A drone's battery, 2 kg and 155 × 70 × 60 mm, rides on a tray under the hub. Four rods with M3 threads and 5.5 mm ends hold the tray at its corners, on a pattern 100 mm wide and 160 mm long about the tray's centre; the battery lies lengthwise between them. Hook-and-loop straps must pass around it and be changed without tools. The load is 20 N downward in steady flight, spread along the battery. The tray is exposed to dust and damp grass, and the shop can't cut carbon sheet. One per drone makes 300 a year.

Carbon sheet would be thinner, but the shop can't cut it, so the tray is routed from 2.5 mm phenolic laminate, 172 × 110 mm.

Four strap slots, 39 × 5 mm, lie 42.3 mm either side of the centreline. That leaves 79.6 mm between them for a 70 mm battery. Two more slots, 73 × 14 mm, cross the tray 58.5 mm from the middle. They make the weakest section: the sides are waisted to 103 mm there, so 30 mm of width remains. With 10 N at each end, about 190 N mm bends it to 6 MPa on average. I estimate local peaks of 15 MPa, which still leaves a wide margin for rough flying.

The corners flare back to full width around the 3.4 mm rod holes, so each has material on all sides. A ring of eight radial slots, 3.2 mm wide, surrounds a 7 mm centre hole.

The part in CadQuery (millimetres):

```python
"""Tray."""

import cadquery as cq

M3_CLEAR = 3.4
TRAY_L = 172
TRAY_W = 110
TRAY_WAIST = 103
TRAY_R = 4
TRAY_T = 2.5                # 1.5 would do in carbon
TRAY_BUMP, TRAY_EAR, TRAY_RAMP = 17, 69, 4
STRAP_X, STRAP_Y, STRAP_L, STRAP_W = 42.3, 23, 39, 5
WIDE_STRAP_Y, WIDE_STRAP_L, WIDE_STRAP_W = 58.5, 73, 14
STAR, STAR_R, STAR_W, STAR_EYE = 8, (9.5, 24), 3.2, 7
RODS = (100, 160)


def corners(pattern, x=0):
    """The four corners of a rectangular pattern."""
    return [(x + i * pattern[0] / 2, j * pattern[1] / 2) for i, j in ((1, 1), (-1, 1), (-1, -1), (1, -1))]


def slot_star(count, radii, width, start=0):
    """Radial slots whose ends are centred on two radii."""
    return cq.Sketch().parray(sum(radii) / 2, start, 360, count).slot(radii[1] - radii[0], width)


out, waist, end = TRAY_W / 2, TRAY_WAIST / 2, TRAY_L / 2
quarter = [(out, TRAY_BUMP), (waist, TRAY_BUMP + TRAY_RAMP), (waist, TRAY_EAR - TRAY_RAMP), (out, TRAY_EAR), (out, end)]
side = [(x, -y) for x, y in quarter[::-1]] + quarter
tray = (
    cq.Workplane("XY")
    .polyline(side + [(-x, -y) for x, y in side])
    .close()
    .extrude(TRAY_T)
    .edges("|Z")
    .fillet(TRAY_R)
)
tray = (
    tray.faces(">Z")
    .workplane(origin=(0, 0, 0))
    .rarray(2 * STRAP_X, 2 * STRAP_Y, 2, 2)
    .slot2D(STRAP_L, STRAP_W, 90)
    .pushPoints([(0, -WIDE_STRAP_Y), (0, WIDE_STRAP_Y)])
    .slot2D(WIDE_STRAP_L, WIDE_STRAP_W)
    .pushPoints([(0, 0)])
    .circle(STAR_EYE / 2)
    .pushPoints(corners(RODS))
    .circle(M3_CLEAR / 2)
    .cutThruAll()
)
tray = (
    tray.faces(">Z")
    .workplane(origin=(0, 0, 0))
    .placeSketch(slot_star(STAR, STAR_R, STAR_W))
    .cutThruAll()
)

result = tray
```
